We need the piece that sets bearing preload in a gear honing head. A large ring turns in two angular contact bearings; a bolted cover presses on the outer ring of one of them, and your part goes between.

Take the bearing's outward face as datum, centred on its axis. The outer ring spans 454 to 480 mm diameter and sits in a 480 mm housing bore. The inner ring, 453.9 mm outside, turns and must not be touched. The cover's flat end spans 460 to 478 mm and stands 2 mm from the datum, nominally. That gap differs from head to head with the castings and bearings, so each part must be matched to a measurement. Inside the flat end, from 454 to 460 mm diameter, the cover has a lip that stands 1 mm nearer the bearing.

Axial honing load is 500 N on top of the preload. The part stands still in clean gear oil. We build 25 heads a year, one part in each.

The only dimension that does work here is thickness, and it must be adjustable to each measured head. So this is a plain flat ring, nominally 2 mm thick, with both faces ground to suit.

I turn it from a rolled C45 ring, which wastes far less than cutting a 479 mm disc from plate. The turned blank carries grinding stock for the final match.

The outside is 479 mm, leaving 0.5 mm all round in the housing, so it drops in without force. The bore is 461 mm: it stays about 3.5 mm clear of the turning inner ring, and leaves 0.5 mm all round the cover's lip, which reaches 1 mm into it. The contact with the cover is 8.5 mm wide, about 12,500 mm² in all, so 500 N adds only 0.04 N/mm². Unhardened steel is enough.

The model, in CadQuery:

```python
"""Ring shim. Ground to suit the measured stack, it sets the preload of the ring's bearings."""

import cadquery as cq

CARRIER_R = 215
RING_BEARING_R = 240
RING_SHIM_T = 2

result = (
    cq.Workplane("XY")
    .circle(RING_BEARING_R - 0.5)
    .circle(CARRIER_R + 15.5)
    .extrude(RING_SHIM_T)
)
```
